This is the rigid heart of a gate that shuts an 80 mm water pipe; rubber is moulded over it. Heights are from the pipe's axis with the gate shut.

- Rubber: 6 mm on the sealing faces and bottom, 2 mm elsewhere, 1.5 mm in openings.
- Finished sealing faces: 34.2 mm apart on the axis, leaning 7° each, wider upwards; bottom radius 41.1 mm.
- A 20 mm stem passes down the middle to the very bottom as the gate opens; lined passage 23.5 mm.
- A loose nut, 38 mm along the pipe, 28 wide and 22 high, sits at height 57.5 in a lined opening 29 × 23.5 mm and is put in along the pipe.
- Plastic shoes with a 10 mm channel grip each side, from 43 to 52 mm off the stem's axis, heights −14 to 26.
- Finished top: 93 mm at most.
- The gate shuts in a chamber 93 mm wide across the pipe. The chamber's floor rises to each side at 45°, in flanks 39.5 mm from the pipe's axis, and the rubber presses 1.1 mm into flanks and seats. The shoes slide in grooves whose lower corners are bevelled 7 mm.
- 9.5 kN along the pipe; 15 kN from the nut, up or down; 2.75 kN on each shoe.
- 3,000 a year.

The core takes the nut's thrust and the pressure, and the rubber only seals. I choose ductile iron, sand cast lying flat, with a core for the stem's tunnel and the nut's window cast in. Both are 1.5 mm larger all round than their lined sizes, so the tunnel is 26.5 mm across. A flat top on the head would stand up to 20 mm deep in the sand without draft and could tear the mould, so the top falls away at 2° from the parting plane to each side, 0.7 mm over 20 mm. The rubber makes up the difference.

A 35 mm spine surrounds the tunnel. Between spine and rim the disc is dished to a 10 mm web, which saves mass and evens the sections. Above the window a bridge, 20 mm high in the middle and 19 mm at its faces, takes the lift.

Each side ear ends in a tongue milled 10 mm wide, since the shoe must grip a true size. With 2.75 kN acting 6.75 mm from its root, the 36 mm long tongue sees 2,750 × 6.75 / (36 × 10² / 6) = 31 MPa.

The ears' lower corners are bevelled. Fillets ease the joins of the head and the ears' feet with the disc. Milling leaves the tongue's root sharp, so that the shoe sits flush. Even if that corner trebles the stress, 3 × 31 = 93 MPa is well under the 250 MPa at which EN-GJS-400-15 yields.

The part in build123d (millimetres):

```python
"""Wedge core."""

from functools import cache
from math import acos, cos, radians, sin, tan
from build123d import *

DRAFT, CAST_R, EDGE_R, WALL = 2, 3, 2, 6
BORE, LENGTH = 80, 180
ROOM_PLAN = (51, 42, 93, 5)
SEAT_T, SEAT_ANGLE, FLARE_R, FLARE_ANGLE = 32, 7, 39.5, 45  # gap between the seats on the axis; floor's flanks
WEDGE_R, WEDGE_Y, SQUEEZE, BEAD, SKIN = 47, 45, 1.1, 6, 2  # rubber is BEAD thick where it seals and SKIN thick elsewhere
WEB_T, DISH_R, DISH_DRAFT = 14, 26, 15
SPINE_D, TUNNEL_D, EYE_TAPER, LINING = 39, 23.5, 2, 1.5  # the stem's way is wider than the guides let the wedge shift, and leaves it room to tip
EAR_W, EAR_L, EAR_Z, EAR_H, EAR_CHAMFER = 18, 24, -14, 40, 6
TONGUE_W, TONGUE_ROOT, TONGUE_TIP = 10, WEDGE_Y - SKIN, 52  # the ear's milled end
SHOE_Y = 54
HEAD_W, HEAD_END, HEAD_Y, HEAD_TOP, HEAD_R, HEAD_PLAY = 44, 28, 11.5, 93, 4, 1.5
NUT_W = 28
NUT_H = 22
NUT_Z = 57.5
WINDOW_W, WINDOW_H, WINDOW_R, WINDOW_DRAFT = NUT_W + 1, NUT_H + 1.5, 1.5, 1.5  # the nut floats, so the wedge may shift and tip without bending the stem
DOWN = (Align.CENTER, Align.CENTER, Align.MAX)


def lozenge(middle, end, reach):
    """A plan round a middle circle and two end circles at y = +-reach."""
    turn = acos((middle - end) / 2 / reach)
    x, y = sin(turn) / 2, cos(turn) / 2
    with BuildSketch() as plan:
        with BuildLine():
            for s in (1, -1):
                ThreePointArc((s * middle * x, -middle * y), (s * middle / 2, 0), (s * middle * x, middle * y))
                ThreePointArc((-end * x, s * (reach + end * y)), (0, s * (reach + end / 2)), (end * x, s * (reach + end * y)))
                for side in (1, -1):
                    Line((side * middle * x, s * middle * y), (side * end * x, s * (reach + end * y)))
        make_face()
    return plan.sketch


def both_sides(half):
    """The corners of an outline that is symmetric about its second axis."""
    return half + [(-u, v) for u, v in reversed(half) if u]


def seat_taper(grow):
    """All that lies between the two seat planes, each moved out by grow."""
    with BuildPart() as taper:
        with BuildSketch(Plane.XZ):
            Polygon(*both_sides([(SEAT_T / 2 + grow + z * tan(radians(SEAT_ANGLE)), z) for z in (-BORE * 0.75, LENGTH)]), align=None)
        extrude(amount=BORE, both=True)
    return taper.part


def flare(grow, top):
    """The chamber seen along the pipe: its flanks rise out of the bore's smooth floor."""
    r, a, side = FLARE_R + grow, radians(FLARE_ANGLE), ROOM_PLAN[2] / 2 + WALL
    with BuildSketch() as outline:
        Polygon(*both_sides([(r * sin(a), -r * cos(a)), (side, (side * sin(a) - r) / cos(a)), (side, top)]), align=None)
    return outline.sketch


def head_plan(wider):
    return lozenge(HEAD_W + wider, HEAD_END + wider, HEAD_Y)


def ear_outline():
    """An ear seen along the pipe, with stock at its tip; its foot is cut away to clear the bevelled lower corner of the shoe's groove."""
    inner, heel, reach = SHOE_Y - EAR_L, SHOE_Y - EAR_CHAMFER, SHOE_Y + SKIN
    with BuildSketch() as outline:
        Polygon((inner, EAR_Z), (heel, EAR_Z), (reach, EAR_Z + reach - heel), (reach, EAR_Z + EAR_H), (inner, EAR_Z + EAR_H), align=None)
    return outline.sketch


@cache
def wedge_form(bead, skin, draft):
    """The solid wedge, less bead on its sealing faces and skin on the others; its ears are not yet cut to their tongues."""
    grow = SQUEEZE - bead
    with BuildPart() as half:
        with BuildSketch(Plane.YZ):
            add(flare(grow, BORE))
            Circle(BORE / 2 + grow)
            Circle(WEDGE_R - skin, mode=Mode.INTERSECT)
            Rectangle(2 * (WEDGE_Y - skin), LENGTH, mode=Mode.INTERSECT)
        extrude(amount=SPINE_D, taper=draft)
    with BuildPart() as spine:
        with Locations((0, 0, BORE / 2)):
            Cylinder(SPINE_D / 2 - skin, LENGTH / 2, align=DOWN)
        add(half.part, mode=Mode.INTERSECT)
    with BuildPart() as head:
        with BuildSketch():
            add(head_plan(-2 * skin))
        extrude(amount=LENGTH)
        with BuildSketch(Plane.XZ):  # one half, whose top falls away from the parting plane
            foot, top, side = BORE / 2 - SKIN - skin, HEAD_TOP - skin, HEAD_W
            Polygon((0, foot), (side, foot), (side, top - side * tan(radians(draft))), (0, top), align=None)
        extrude(amount=BORE, both=True, mode=Mode.INTERSECT)
        fillet(head.faces().sort_by(Axis.Z)[-1].edges().sort_by(Axis.X)[1:], HEAD_R - skin)
        mirror(about=Plane.YZ)
        add(seat_taper(-HEAD_PLAY - skin), mode=Mode.INTERSECT)
    with BuildPart() as dish:
        with BuildSketch(Plane.YZ.offset(WEB_T / 2 - skin)):
            Circle(DISH_R + skin)
        extrude(amount=SPINE_D, taper=-DISH_DRAFT)
        fillet(dish.edges().group_by(Axis.X)[0], EDGE_R + skin)
    with BuildPart() as ears:
        with BuildSketch(Plane.YZ):
            add(ear_outline())
            if skin:
                offset(amount=-skin)
            mirror(about=Plane.YZ)
        extrude(amount=EAR_W / 2 - skin, taper=draft)
    with BuildPart() as form:
        add(half.part)
        add(seat_taper(grow), mode=Mode.INTERSECT)
        if not skin:
            fillet(form.faces().sort_by(Axis.X)[-1].edges(), EDGE_R)
        add(dish.part, mode=Mode.SUBTRACT)
        add(spine.part)
        add(ears.part)
        if skin:
            fillet([e for e in form.edges(Select.NEW) if e.bounding_box().max.X > 1], EDGE_R)
        mirror(about=Plane.YZ)
        add(head.part)
        if skin:
            fillet([e for e in form.edges(Select.NEW) if abs(e.center().Y) > HEAD_Y], CAST_R)
    return form.part


def tongue_waste(root):
    """What is taken off both ears, from y = root outward, to leave their tongues."""
    with BuildPart() as waste:
        with BuildSketch():
            Rectangle(LENGTH, LENGTH)
            Rectangle(LENGTH, 2 * root, mode=Mode.SUBTRACT)
            Rectangle(TONGUE_W, 2 * TONGUE_TIP, mode=Mode.SUBTRACT)
        extrude(amount=BORE, both=True)
    return waste.part


def stem_way(lining, low, high):
    """The tunnel under the nut, and the eye that widens over it."""
    r = TUNNEL_D / 2 + lining
    with BuildPart() as way:
        with BuildSketch(Plane.XZ):
            Polygon((0, low), (r, low), (r, NUT_Z), (r + (high - NUT_Z) * tan(radians(EYE_TAPER)), high), (0, high), align=None)
        revolve(axis=Axis.Z)
    return way.part


def nut_window(lining, draft):
    with BuildPart() as window:
        with BuildSketch(Plane.YZ):
            with Locations((0, NUT_Z)):
                RectangleRounded(WINDOW_W + 2 * lining, WINDOW_H + 2 * lining, WINDOW_R + lining)
        extrude(amount=HEAD_W / 2 + 1, both=True, taper=-draft)
    return window.part


@cache
def make_wedge_core():
    with BuildPart() as core:
        add(wedge_form(BEAD, SKIN, DRAFT))
        add(nut_window(LINING, WINDOW_DRAFT), mode=Mode.SUBTRACT)
        add(stem_way(LINING, -BORE, LENGTH), mode=Mode.SUBTRACT)
        add(tongue_waste(TONGUE_ROOT), mode=Mode.SUBTRACT)
    return core.part


result = make_wedge_core()
```
